Under the hinged lid of a cleaning robot, one cover closes the top of the body round a tank's neck, a filler pipe and a laser scanner. Origin: the neck's centre, on the frame's top plate; x sideways, y to the rear, z up.

- Neck: 232 mm square, corner radius about 93, rim at z 123.
- Filler: 40 mm pipe at (−150, −186), top at z 93.
- Scanner: 60 mm across at the foot and 46 at the top, 52 high, at (0, −216); it looks forward through a gap 270 wide.
- Supports: two posts at (±74, −258); a bracket inside each flank at y 128.
- Screws on the plate at (±230, −132) and (±181, −225) must stay within a key's reach.
- Spilt water must run to a 10 mm drain at (−190, −198).
- Seals: two rubber rings, 3 mm thick, are bonded under the top and grip neck and filler; each needs 10 mm of flat round its opening.
- Surrounding covers: flanks at x ±264 and front at y −276, at z 7; the flanks lean in 6.6°. The lid's hinge frame starts at y 189.
- 400 a year; wet, with detergent.

Spilt water decides the shape. The top slopes 8° down to the front, where a basin bonded on top leads the water to the drain. At the neck's centre the top lies 92 mm above the plate, so the rim stands 15 mm proud at the rear and 47 at the front. Over the scanner at least 3 mm stay free.

Top and flanks are one shell of 3 mm black ABS, drawn over a tool and routed. At 400 a year a forming tool is the cheap choice, and all walls can be drawn in one direction. The shell is open at the rear, where the hinge frame begins, and its flanks stand 4 mm behind the surrounding covers. Drawn sheet can't follow a sharp edge, and needs an inside radius of about one wall: the edges between top and walls, and those between one wall and the next, are rounded to 3 mm inside and 6 mm outside.

The router cuts a 238 mm opening for the neck and a 46 mm hole for the filler. Each leaves about 3 mm all round, so that neither pipe has to line up exactly; the rubber rings below keep water out of the gaps. A notch 270 mm wide through the front edge gives the scanner its view. Four 12 mm holes let a key down to the screws below.

CAD program (build123d, mm):

```python
"""Collar. The numbers are in the robot's frame, where the brief's origin lies at (0, -68, 873).
The result is laid flat: its origin is the brief's (0, -276, 53), and its z stands square to the sloping top."""

import math
from functools import cache
from build123d import *

WALL = 3
BELT_Z, BELT_X = 288, 332  # the crease at which the body is widest
SHOULDER_Z, SHOULDER_X = 880, 264  # top of the side panels
NOSE_TOP_Y, NOSE_LOW_Y, WAIST_Z = -344, -408, 408
CHEEK_TIP = (216, -320, 846)
LID_REAR_Y = 119
COLLAR_INSET, COLLAR_FRONT_Z, COLLAR_RISE, SLOT_HALF = 4, 926, 8, 135
BASIN_DRAIN = (-190, -266)
CROWN_Z, CROWN_T = 870, 3
CROWN_TOP = CROWN_Z + CROWN_T
CLEAT_REACH = 32
NECK_W = 230
NECK_CORNER = 92
NECK_GAP = 3
MOUTH_Y = -68
FILLER = (-150, -254)
FILLER_D = 40
X = Vector(1, 0, 0)
Z = Vector(0, 0, 1)
SIDES = (1, -1)
HUNG = (Align.CENTER, Align.CENTER, Align.MAX)


def facet(a, b, c):
    """The plane of the skin through three points; its normal points outward."""
    a, b, c = Vector(a), Vector(b), Vector(c)
    normal = (b - a).cross(c - a).normalized()
    normal *= math.copysign(1, normal.dot(a - Vector(0, -50, 600)))
    return Plane(a, x_dir=Z.cross(normal), z_dir=normal)


def across(a, b):
    """A facet that runs across the robot through two points y, z."""
    return facet((0, *a), (1, *a), (0, *b))


def along(a, b):
    """A facet that runs along the robot through two points x, z."""
    return facet((a[0], 0, a[1]), (a[0], 1, a[1]), (b[0], 0, b[1]))


def sided(v, side):
    v = Vector(v)
    return Vector(side * v.X, v.Y, v.Z)


def twin(plane, side=-1):
    normal = sided(plane.z_dir, side)
    return Plane(sided(plane.origin, side), x_dir=Z.cross(normal), z_dir=normal)


def both(*facets):
    return [*facets, *map(twin, facets)]


def whole(half):
    """A symmetric outline from its half."""
    return [*half, *((-p[0], *p[1:]) for p in reversed(half) if p[0])]


def on(plane, x=None, y=None, z=None, inset=0):
    """The point of a facet, or that far inside it, that has two given coordinates."""
    given, normal = [x, y, z], tuple(plane.z_dir)
    k = given.index(None)
    rest = sum(v * n for v, n in zip(given, normal) if v is not None)
    given[k] = (plane.z_dir.dot(plane.origin) - inset - rest) / normal[k]
    return Vector(*given)


def at(point, axis=Z, x_dir=None):
    """A place whose z points along the axis: toward a screw's head, out of a face."""
    return Plane(point, x_dir=x_dir, z_dir=axis).location


def hull(facets, inset=0, r=0):
    """The convex body behind the facets, that far inside them, its edges rounded to r."""
    with BuildPart() as body:
        Box(4000, 4000, 4000)
        for plane in facets:
            split(bisect_by=plane.offset(-max(inset, r)), keep=Keep.BOTTOM)
        if r > inset:
            offset(amount=r - inset, kind=Kind.ARC)
    return body.part


def outline(plane, points, r=0, grow=0):
    """A sketch on the plane through points in space, seen along its normal, or through points of the plane."""
    corners = [tuple(p) if len(tuple(p)) == 2 else tuple(plane.to_local_coords(Vector(p)))[:2] for p in points]
    with BuildSketch(plane) as sketch:
        Polygon(*corners, align=None)
        if grow:
            offset(amount=grow, kind=Kind.INTERSECTION)
        if r:
            fillet(sketch.vertices(), r)
    return sketch.sketch


def bore(places, d, depth, above=0):
    """Plain holes in the piece that is being built, down from each place."""
    with Locations(*(p * Pos(0, 0, above) for p in places)):
        Cylinder(d / 2, depth + above, align=HUNG, mode=Mode.SUBTRACT)


def laid(piece, plane):
    """A cover in the frame of its main facet."""
    with BuildPart() as own:
        add(piece.transform_shape(plane.forward_transform))
    return own.part


def hollow(body):
    """A cover: its outer body less the same body one wall further in."""
    with BuildPart() as shell:
        add(body(0))
        add(body(WALL), mode=Mode.SUBTRACT)
    return shell.part


def trim(sketch, reach=400, mode=Mode.INTERSECT):
    """Trims the piece that is being built to an outline, or cuts a window in it."""
    extrude(sketch, amount=reach, both=True, mode=mode)


SIDE = along((BELT_X, BELT_Z), (SHOULDER_X, SHOULDER_Z))
CORNER_TOP = Vector(SHOULDER_X, -277, SHOULDER_Z)
CORNER_LOW = Vector(BELT_X, -256, BELT_Z)
CORNER = facet(CORNER_TOP, CORNER_LOW, CHEEK_TIP)
NOSE = across((NOSE_TOP_Y, SHOULDER_Z), (NOSE_LOW_Y, WAIST_Z))
WAIST = (54, NOSE_LOW_Y + 2, WAIST_Z)
CHEEK_UPPER = facet(CHEEK_TIP, WAIST, (154, NOSE_TOP_Y + 2, SHOULDER_Z))
COLLAR_DECK = Plane((0, NOSE_TOP_Y, COLLAR_FRONT_Z), x_dir=X, z_dir=Z.rotate(Axis.X, COLLAR_RISE))


def on_deck(x, y, inset=0):
    return at(on(COLLAR_DECK, x=x, y=y, inset=inset), COLLAR_DECK.z_dir, X)


def cleats(plane, z, up, inset=WALL, **where):
    """Places of a left and a right cleat: on the back of a facet, on a plate's face at z, the leg up or down."""
    point, inward = on(plane, z=z, inset=inset, **where), Z.cross(plane.x_dir)
    return [at(sided(point, s), Z * up, sided(inward, s)) for s in SIDES]


def foot_screws(places, plate_t):
    return [p * at((CLEAT_REACH, 0, -plate_t), -Z) for p in places]


PANEL_TOP_AT = cleats(SIDE, CROWN_Z, -1, y=-200)
INSERT_CLEAT_AT = cleats(CHEEK_UPPER, CROWN_Z, -1, WALL + 2, x=192)
NIPPLE_AT = on_deck(*BASIN_DRAIN, -WALL)


@cache
def collar_body(inset):
    """Its edges are rounded to one wall inside and two outside, which drawn sheet can follow."""
    return hull([COLLAR_DECK, *(f.offset(-COLLAR_INSET) for f in (NOSE, *both(CHEEK_UPPER, CORNER.offset(-5), SIDE)))], inset, 2 * WALL)


def neck_plan(plane, grow, tilt=0):
    """The rim of the recovery tank's neck, that much larger, as a plane of that tilt cuts it."""
    with BuildSketch(plane) as plan:
        RectangleRounded(NECK_W + 2 * grow, (NECK_W + 2 * grow) / math.cos(math.radians(tilt)), NECK_CORNER + grow)
    return plan.sketch


def deck_openings():
    trim(neck_plan(Plane(on_deck(0, MOUTH_Y)), 1 + NECK_GAP, COLLAR_RISE), WALL + 1, Mode.SUBTRACT)
    bore([on_deck(*FILLER)], FILLER_D + 2 * NECK_GAP, WALL + 1, WALL + 1)
    bore([NIPPLE_AT], 10, 2 * WALL + 1, 1)


deck = lambda x, y: on(COLLAR_DECK, x=x, y=y)
with BuildPart() as collar:
    add(hollow(collar_body))
    split(bisect_by=Plane.XY.offset(CROWN_TOP + 0.3), keep=Keep.TOP)
    split(bisect_by=Plane.XZ.offset(-LID_REAR_Y), keep=Keep.TOP)
    trim(outline(COLLAR_DECK, [deck(*p) for p in whole([(SLOT_HALF, -380), (SLOT_HALF, -329)])], 6.1), 90, Mode.SUBTRACT)  # the lidar's slot
    deck_openings()
    screws = foot_screws(PANEL_TOP_AT + INSERT_CLEAT_AT, CROWN_T)
    bore([at(deck(p.position.X, p.position.Y), COLLAR_DECK.z_dir) for p in screws], 12, WALL + 1, 1)  # a key reaches the covers' screws

result = laid(collar.part, COLLAR_DECK)
```
